In a robot's turret, a sliding steel dog passes the blow of the end stop to a shock absorber. Its top is a flat bar that lies on the turret plate. Two keepers, 72 mm to either side of the middle, hold that bar down and let it slide.
- Bar: 34 mm high, 38.1 mm thick, 270 mm long; it slides 50 mm each way along its length.
- At impact, 45 kN enters the dog 77 mm below the absorber's line. The bar tips and lifts one keeper with about 20 kN.
- The bar must never jam after years without moving.
- Room: 49 mm either side of the bar's middle line, and 49 mm above the plate.
- The 25.4 mm turret plate can be reached from below.
- 240 a year.

A bridge over the bar does the job in one piece: two legs and a 12 mm crown, cut from 38.1 mm plate so that it is 38 mm wide along the bar. The opening clears the bar by 1 mm at each side and on top, which is loose enough to slide after years of paint and dust and tight enough to stop it tipping far.

20 kN spread over the 40 mm opening bends the crown with about 100 N m. Its section modulus is 38.1 x 12² / 6 = 914 mm³, so it sees 110 MPa. S355 leaves a good margin for a blow.

The legs are 26 mm wide and take one M12 thread each, 28 mm deep, from below. That puts 10 kN on a screw and leaves nothing above the 47 mm crown. The profile is plasma-cut, with 2 mm left on all round the opening: in 38 mm plate such a cut can lean by 1 mm, which is the whole gap at that side. The opening is then milled to size from below, in the setting that faces the feet.

The model, in FreeCAD:

```python
"""Dog keeper. Bridges the dog's bar: x runs across the bar from its middle line, y up from the top of the turret plate, and z along the bar."""

import FreeCAD as App
import Part
from FreeCAD import Vector

PLATE_38 = 38.1
PITCH = {3: 0.5, 4: 0.7, 5: 0.8, 6: 1, 8: 1.25, 10: 1.5, 12: 1.75}
TAP_DRILL = {3: 2.5, 4: 3.3, 5: 4.2, 6: 5, 8: 6.8, 10: 8.5, 12: 10.2}
DOG_BAR_H = 34
DOG_PLAY = 1
KEEPER_W = 92
KEEPER_H = 47
KEEPER_SCREW = 33
X, Y, Z = Vector(1, 0, 0), Vector(0, 1, 0), Vector(0, 0, 1)


def rounded_block(half, height, radius):
    """A block that is symmetric about x = 0, with its two upper edges along z rounded."""
    block = Part.makeBox(2 * half, height, PLATE_38, Vector(-half, 0, 0))
    edges = [e for e in block.Edges
             if abs(e.CenterOfMass.y - height) < 0.01 and abs(abs(e.CenterOfMass.x) - half) < 0.01]
    return block.makeFillet(radius, edges)


def tapped(size, depth):
    core, floor = TAP_DRILL[size] / 2, depth + 2.5 * PITCH[size]
    corners = [(0, 0), (size / 2, 0), (size / 2, -depth), (core, -depth), (core, -floor), (0, -floor - 0.6 * core), (0, 0)]
    profile = Part.Face(Part.makePolygon([Vector(r, 0, z) for r, z in corners]))
    return profile.revolve(Vector(0, 0, 0), Z, 360)


half, gap = KEEPER_W / 2, PLATE_38 / 2 + DOG_PLAY
keeper = rounded_block(half, KEEPER_H, 10).cut(rounded_block(gap, DOG_BAR_H + DOG_PLAY, 2))

for s in (-1, 1):
    place = App.Placement(Vector(s * KEEPER_SCREW, 0, PLATE_38 / 2), App.Rotation(X, 90))
    keeper = keeper.cut(tapped(12, 28).transformed(place.toMatrix()))

result = keeper.removeSplitter()
Part.show(result)
```
